We need the tube connection for a high-purity chemical valve, 10,000 a year, two on each valve. One end joins a PFA arm, 34.2 mm outside and 28.6 mm bore, for good; the joint may have no crevice and no separate seal. Call that face zero.

The other end takes 25.4 x 22.2 mm tube, whose mouth is expanded to slip over a 28.6 mm nose. A nut with a 1-7/16-12 UN thread pulls the expanded shoulder against the nose. The nut's thread is 31 mm deep, and its clamping lip stands 1.5 mm nearer its mouth than the thread's end.

Acids run through at 7 bar, or 5.6 bar at 130 °C. The pressure pulls on the joint with about 450 N.

A joint without crevice or seal means fusing, so the piece is PFA like the arm. It is injection moulded along its own axis: no parting line then crosses the nose, where the tube seals.

From the fused face it keeps the arm's 34.2 mm outside and 28.6 mm bore, so the melted edges meet squarely. The thread runs from 8 to 26 mm. The nose follows, 28.6 mm across, and ends at 39.7 mm with a 2.4 mm chamfer that the nut squeezes the tube against.

Inside, the bore narrows to the tube's 22.2 mm through rounded corners, which leave no sharp step in the flow. The nose wall is then 3.2 mm thick and resists the squeeze, but it thins to 2.05 mm at its root beside the thread, where the bore is still narrowing. At the plain end the wall is 2.8 mm, and hoop stress at 7 bar is 0.7 x 14.3 / 2.8 = 3.6 MPa. At the nose's root it is 0.7 x 12.6 / 2.05 = 4.3 MPa. Both are well under PFA's 14 MPa yield at room temperature.

Heat leaves less to spare. At 130 °C PFA yields at roughly 6 MPa, and 5.6 bar puts 0.56 x 12.6 / 2.05 = 3.4 MPa on the root. That is a margin of less than 2, and hot PFA creeps, so a fused and tightened joint must pass a long pressure test at 130 °C before the part is released.

The model, in FreeCAD:

```python
"""Flare end."""

import FreeCAD as App
import Part
from FreeCAD import Vector
from math import radians, sin, tan

DRAFT = tan(radians(1))
PIPE_R = 17.1
BORE_R = 14.3
FLARE_R = 18.25
FLARE_FROM = 8
FLARE_TO = 26
FLARE_L = 39.7
NOSE_R = 14.3
NOSE_TAPER = 2.4
TUBE_BORE_R = 11.1


def section(*corners):
    """A closed outline through (radius, height) corners; a third number rounds that corner."""
    points = [Vector(corner[0], 0, corner[1]) for corner in corners]
    starts, ends, arcs = [], [], []
    for i, corner in enumerate(corners):
        point = points[i]
        start = end = point
        arc = []
        if len(corner) == 3:
            radius = corner[2]
            back = (points[i - 1] - point).normalize()
            ahead = (points[(i + 1) % len(points)] - point).normalize()
            half = back.getAngle(ahead) / 2
            start = point + back * (radius / tan(half))
            end = point + ahead * (radius / tan(half))
            middle = point + (back + ahead).normalize() * (radius / sin(half) - radius)
            arc = [Part.Arc(start, middle, end).toShape()]
        starts.append(start)
        ends.append(end)
        arcs.append(arc)
    edges = []
    for i, arc in enumerate(arcs):
        edges.append(Part.LineSegment(ends[i - 1], starts[i]).toShape())
        edges.extend(arc)
    return Part.Face(Part.Wire(edges))


end = section((BORE_R, 0), (PIPE_R, 0), (PIPE_R + FLARE_FROM * DRAFT, FLARE_FROM - 1), (FLARE_R, FLARE_FROM),
              (FLARE_R, FLARE_TO - 1), (PIPE_R, FLARE_TO), (NOSE_R + 0.2, FLARE_TO, 0.5),
              (NOSE_R, FLARE_L - NOSE_TAPER), (NOSE_R - NOSE_TAPER, FLARE_L), (TUBE_BORE_R, FLARE_L),
              (TUBE_BORE_R + 0.2, FLARE_TO + 3, 5), (BORE_R - 0.3, FLARE_TO - 4, 5)
              ).revolve(Vector(0, 0, 0), Vector(0, 0, 1), 360)

result = end
Part.show(result)
```
